Forty times a year we join an 80 mm servo motor to the end of a ball-screw drive, in line with the screw. Everything is measured from the screw's axis. The drive's end face has M5 threads 47 mm either side, at 14 mm below and 26 mm above, and two 5 mm pins, one round and one diamond, 47 mm either side at 6 mm above, standing 8 mm proud. The motor has a 70 mm pilot 3 mm high, four holes for M6 on a 63.6 mm square, a 10 mm flange and a 35 mm long shaft. A 40 mm coupling lies just inside the drive. The drive is 120 mm wide and its base lies 32 mm below the axis; the seat under it ends 13 mm short of the end face, so there is room below the base here. Peak torque is 7.1 N m, and the motor weighs 3 kg. The motor must come off without disturbing the alignment.

Alignment matters more than strength here: 7.1 N m on four M5 at 51 mm radius is only 35 N each. The plate therefore locates first. Two 5.02 mm reamed holes slide over the pins, and a 70 mm recess 4 mm deep takes the motor's 3 mm pilot without bottoming.

At 12 mm thick it covers the 8 mm pins and gives the M6 motor screws 10 mm of thread. The M5 heads sink into counterbores 5.5 mm deep. These lie just outside the 80 mm flange, so the motor comes off while the plate stays pinned.

A 44 mm bore lets the 40 mm coupling pass. The outline is 120 x 82 mm, 1 mm beyond the motor above and below. It is milled from 6061 block, which holds the recess and pin holes true to each other.

The model, in CadQuery:

```python
"""X motor plate. The origin lies in the drive's end face, 32 mm below the screw's axis; x points into the drive, z up."""

import cadquery as cq

CLEAR = {3: 3.4, 4: 4.5, 5: 5.5, 6: 6.6, 8: 9, 10: 11}
COUNTERBORE = {4: 8, 5: 9.5, 6: 11, 8: 15}
DOWEL_SLIP = 5.02
LEAD_IN = 0.5
M5_GRIP = 6.5
MODULE_W = 120
AXIS_H = 32
END_SCREWS = [(y, z) for y in (-47, 47) for z in (18, 58)]
END_DOWELS = [(-47, 38), (47, 38)]
MOTOR_PLATE_T = 12
SERVO_750 = (80, 160, 70, 63.6, 6, 10, 19, 35)

servo = SERVO_750
flange, _, pilot, bolts, m, *_ = servo

plate = (
    cq.Workplane("YZ", origin=(0, 0, AXIS_H))
    .rect(MODULE_W, flange + 2)
    .extrude(-MOTOR_PLATE_T)
)

# the servo flange's pilot
plate = (
    plate.faces("<X")
    .workplane(origin=(0, 0, AXIS_H))
    .hole(pilot, 4)
    .faces("<X")
    .edges("%CIRCLE")
    .chamfer(LEAD_IN)
)

plate = plate.faces(">X").workplane(origin=(0, 0, AXIS_H)).hole(44)
plate = (
    plate.faces(">X")
    .workplane(origin=(0, 0, AXIS_H))
    .rarray(bolts, bolts, 2, 2)
    .hole(m)
)
plate = (
    plate.faces("<X")
    .workplane(origin=(0, 0, 0))
    .pushPoints(END_SCREWS)
    .cboreHole(CLEAR[5], COUNTERBORE[5], MOTOR_PLATE_T - M5_GRIP)
)
plate = (
    plate.faces(">X")
    .workplane(origin=(0, 0, 0))
    .pushPoints(END_DOWELS)
    .cskHole(DOWEL_SLIP, DOWEL_SLIP + 2 * LEAD_IN, 90)
)

result = plate
```
